Inside a gearbox, a 20 mm rod slides 55 mm and must take a gear cluster along at standstill. The cluster turns on a shaft parallel to the rod, 105 mm below it and 35 mm to one side. It offers a groove 13 mm wide, with a floor of 58 mm diameter and root radii of 0.5 mm, between a collar of 70 mm and a gear of up to 174 mm. Design the link between rod and groove. It goes onto the cluster from above, together with the gearbox lid. Shifting takes up to 100 N; between shifts the cluster turns at up to 1,500 r/min in splashed oil. Each gearbox has two, which makes 120 a year.

At 1,500 r/min the groove's side passes the fork at about 5 m/s by the collar, and at up to 7.3 m/s by the gear, where the pads reach out to a radius of 46.5 mm, so I choose aluminium bronze, CuAl10, against the steel cluster. At 120 a year a sand casting saves cutting this shape from a block; only hub, pads and throat are then milled. At sharp inside corners the casting may crack as it cools, so web and hub meet in 3 mm radii, and the bends in the web's outline have them too.

The fork is an open U, so it drops over the cluster with the lid. Its throat is 58.4 mm wide, and the jaws end 12 mm below the shaft's centre. The pads are 12.8 mm thick, which leaves 0.2 mm in the groove. Above them the web thins to 10 mm, so only the pads rub. The pads' throat lies 0.2 mm off the groove's floor, where sharp edges would touch its 0.5 mm radii even with the fork centred. That would take up the 0.2 mm of play and put the push on an edge, so these edges have 1 mm chamfers.

The push acts about 107 mm from the rod and tilts the fork with 100 x 0.107 = 10.7 N m. A hub 36 mm long takes that as a couple of about 300 N. It overhangs the gear, beside which its radii reach 16.2 mm from the rod's axis, and clears it by 110.7 - 16.2 - 87 = 7.5 mm. A 6 mm cross pin fixes the hub to the rod, 11 mm off the middle, where its hole misses the web.

CAD program (FreeCAD, mm):

```python
"""Shift fork. The rod's axis is z, the groove's middle lies on z = 0, and y points up."""

import FreeCAD as App
import Part
from FreeCAD import Vector

Y = Vector(0, 1, 0)
Z = Vector(0, 0, 1)
SIDES = (-1, 1)
CROSS_PIN = 6  # spring pin through hub and rod
BLEND_R = 3  # inside corners of the casting
PAD_EDGE = 1  # chamfer of the pads' throat edges, which clears the groove's root radii
GROOVE_W = 13
CLUSTER_HUB = 58
ROD_D, ROD_Z, ROD_OFFSET = 20, 105, 35
FORK_BOSS = 36
FORK_PIN = 11
FORK_HUB, FORK_WEB, FORK_PAD, FORK_THROAT, FORK_HALF, FORK_JAW = 32, 10, GROOVE_W - 0.2, CLUSTER_HUB + 0.4, 42, (-12, 20)


def both(half):
    return (-half, half)


def near(a, b):
    return abs(a - b) < 0.01


def edges(shape, test):
    """The edges whose centre passes the test."""
    return [edge for edge in shape.Edges if test(edge.CenterOfMass)]


def block(x, y, z):
    corner = Vector(min(x), min(y), min(z))
    return Part.makeBox(abs(x[1] - x[0]), abs(y[1] - y[0]), abs(z[1] - z[0]), corner)


def bore(shape, d, z, edge=1.0):
    """A through bore on the axis, with a lead-in at each end."""
    low, high = Vector(0, 0, min(z)), Vector(0, 0, max(z))
    return shape.cut([
        Part.makeCylinder(d / 2, high.z - low.z, low, Z),
        Part.makeCone(d / 2 + edge, d / 2, edge, low, Z),
        Part.makeCone(d / 2 + edge, d / 2, edge, high, -Z),
    ])


def fork_outline(throat, z):
    low, high = FORK_JAW
    r = throat / 2
    right = [(r, 0), (r, low), (FORK_HALF, low), (FORK_HALF, high), (4, 55)]  # about the cluster's shaft
    left = [(-26, 55), (-FORK_HALF, high), (-FORK_HALF, low), (-r, low), (-r, 0)]

    def at(u, v):
        return Vector(ROD_OFFSET + u, v - ROD_Z, z)

    points = [at(*p) for p in right] + [Vector(12, 0, z), Vector(-12, 0, z)] + [at(*p) for p in left]
    arc = Part.Arc(at(-r, 0), at(0, r), at(r, 0)).toShape()
    return Part.Face(Part.Wire(Part.makePolygon(points).Edges + [arc]))


pad_top, wide = FORK_JAW[1] - ROD_Z, both(2 * ROD_Z)

# The fork's plan, web and hub together, with its inside corners rounded
plan = fork_outline(FORK_THROAT, -FORK_BOSS).extrude(Z * 2 * FORK_BOSS)
drum = Part.makeCylinder(FORK_HUB / 2, 2 * FORK_BOSS, Vector(0, 0, -FORK_BOSS), Z)
drum.rotate(Vector(0, 0, 0), Z, -60)  # hides its seam in the web
plan = plan.fuse(drum).removeSplitter()
plan = plan.makeFillet(BLEND_R, edges(plan, lambda at: near(at.z, 0) and pad_top + 1 < at.y < -1))

# The thickness of web, pads and hub, with radii round the hub's foot; the plan trims it
pads = block(wide, (-2 * ROD_Z, pad_top), both(FORK_PAD / 2))  # only the jaws' pads rub
hubs = [Part.makeCone(FORK_HUB / 2, (FORK_HUB - 1) / 2, FORK_BOSS / 2, Vector(0, 0, 0), Z * s) for s in SIDES]
fork = block(wide, wide, both(FORK_WEB / 2)).multiFuse([pads, *hubs])
fork = fork.makeFillet(BLEND_R, edges(fork, lambda at: near(abs(at.z), FORK_WEB / 2) and max(abs(at.x), abs(at.y)) < FORK_HUB / 2))
fork = fork.common(plan)
fork = fork.makeChamfer(PAD_EDGE, edges(fork, lambda at: near(abs(at.z), FORK_PAD / 2) and at.y < pad_top and abs(at.x - ROD_OFFSET) < FORK_THROAT / 2 + 0.1))
fork = bore(fork, ROD_D, both(FORK_BOSS / 2), 0.5)
fork = fork.cut(Part.makeCylinder(CROSS_PIN / 2, FORK_HUB, Vector(0, -FORK_HUB / 2, FORK_PIN), Y))

result = fork.removeSplitter()
Part.show(result)
```
